- One reduction stage in a toy's gear case, used at four places in each drive, always the same piece.
- Datum: its axis, z = 0 at the face of the rear boss. The front boss face is at z = 8.
- Turns on a fixed steel pin, 1 mm.
- Driven by a 9-tooth pinion, module 0.4, 20 degrees, 8.6 mm away, 4.72 mm over the tips, 2.8 mm at the roots. It covers at least z = 2.5 to 4.8.
- Drives a wheel at z = 5.4 to 7.1, with 34 teeth at 8.6 mm or 40 teeth at 9.8 mm. These wheels have tips 0.28 mm outside their pitch circle and roots 0.7 mm inside it.
- Up to 565 rpm. Worst load: a child holds a limb, 22 mN·m at the 40-tooth wheel.
- 600,000 a year.

The centres settle the teeth: 8.6 mm at module 0.4 is 43 teeth, so 34 on the wheel and 9 on the pinion, or 3.78 to 1.

Nine teeth would be undercut at 20 degrees, so the pinion is shifted out by half a module and the wheel in by the same. Held at 22 mN·m, the output wheel presses with 22 / 8 = 2.75 N. On 1.7 mm of face that is 2.75 / (1.7 x 0.4 x 0.3) = 13 MPa at the root, which acetal carries.

The wheel is 1.7 mm thick and the pinion 2.3 mm long. A 3 mm collar behind and a 0.7 mm one in front fill the space between the bosses, less 0.3 mm of play. They are 2.7 mm across, just under the pinion's roots. Injection moulding suits 600,000 a year, and the pin gate breaks off in a sunk notch in the front collar.

CAD program (CadQuery, mm):

```python
"""Compound gear. Z = 0 is the wheel's rear face, 3.1 mm in front of the rear boss: the 3 mm collar and 0.1 mm of play."""

import math
import cadquery as cq

MODULE = 0.4
PRESSURE_ANGLE = 20
PINION_TEETH = 9
WHEEL_TEETH = 34
PINION_FORM = (0.5, 0.9, 1.5, 0)
WHEEL_FORM = (-0.5, 1.2, 1.25, 0.2)
WHEEL_T = 1.7
LEVEL = 2.3  # from one wheel's plane to the next
PINION_L = LEVEL
COLLAR_D, BACK_COLLAR, FRONT_COLLAR = 2.7, 3, 0.7  # they keep the case's bosses clear of the neighbouring wheels
GEAR_BORE = 1.1
GATE_NOTCH_W, GATE_NOTCH = 0.9, 0.15  # the scar of a gear's pin gate lies sunk in its front end


def polar(length, angle):
    return length * math.cos(math.radians(angle)), length * math.sin(math.radians(angle))


def toothed(teeth, form):
    """An involute spur gear with round roots and a tooth on +X."""
    shift, addendum, dedendum, thinning = form
    pressure = math.radians(PRESSURE_ANGLE)
    pitch_r = MODULE * teeth / 2
    base_r, tip_r, root_r = pitch_r * math.cos(pressure), pitch_r + MODULE * (shift + addendum), pitch_r + MODULE * (shift - dedendum)
    thickness = MODULE * (math.pi / 2 + 2 * shift * math.tan(pressure) - thinning)
    flank = []
    for share in (0, 0.15, 0.5, 1):
        r = base_r + share * (tip_r - base_r)
        roll = math.acos(base_r / r)
        flank.append((r, math.degrees(thickness / (2 * pitch_r) + math.tan(pressure) - pressure - math.tan(roll) + roll)))
    step = 360 / teeth
    gear = cq.Workplane("XY").moveTo(*polar(base_r, -flank[0][1]))
    for k in range(teeth):
        rising = [polar(r, k * step - half) for r, half in flank]
        falling = [polar(r, k * step + half) for r, half in reversed(flank)]
        gear = (
            gear.spline(rising[1:], includeCurrent=True)
            .lineTo(*falling[0])
            .spline(falling[1:], includeCurrent=True)
            .threePointArc(polar(root_r, (k + 0.5) * step), polar(base_r, (k + 1) * step - flank[0][1]))
        )
    return gear.close()


def gate_notch(z):
    """The room of the notch in a gear's end at height z, from its bore outward."""
    return (
        cq.Workplane("XY")
        .box(COLLAR_D, GATE_NOTCH_W, GATE_NOTCH, centered=(False, True, False))
        .translate((0, 0, z - GATE_NOTCH))
    )


result = (
    toothed(WHEEL_TEETH, WHEEL_FORM)
    .extrude(WHEEL_T)
    .union(toothed(PINION_TEETH, PINION_FORM).extrude(WHEEL_T + PINION_L))
    .union(cq.Workplane("XY").circle(COLLAR_D / 2).extrude(-BACK_COLLAR))
    .union(cq.Workplane("XY", origin=(0, 0, WHEEL_T + PINION_L)).circle(COLLAR_D / 2).extrude(FRONT_COLLAR))
    .faces(">Z")
    .workplane(origin=(0, 0, 0))
    .hole(GEAR_BORE)
    .cut(gate_notch(WHEEL_T + PINION_L + FRONT_COLLAR))
)
```
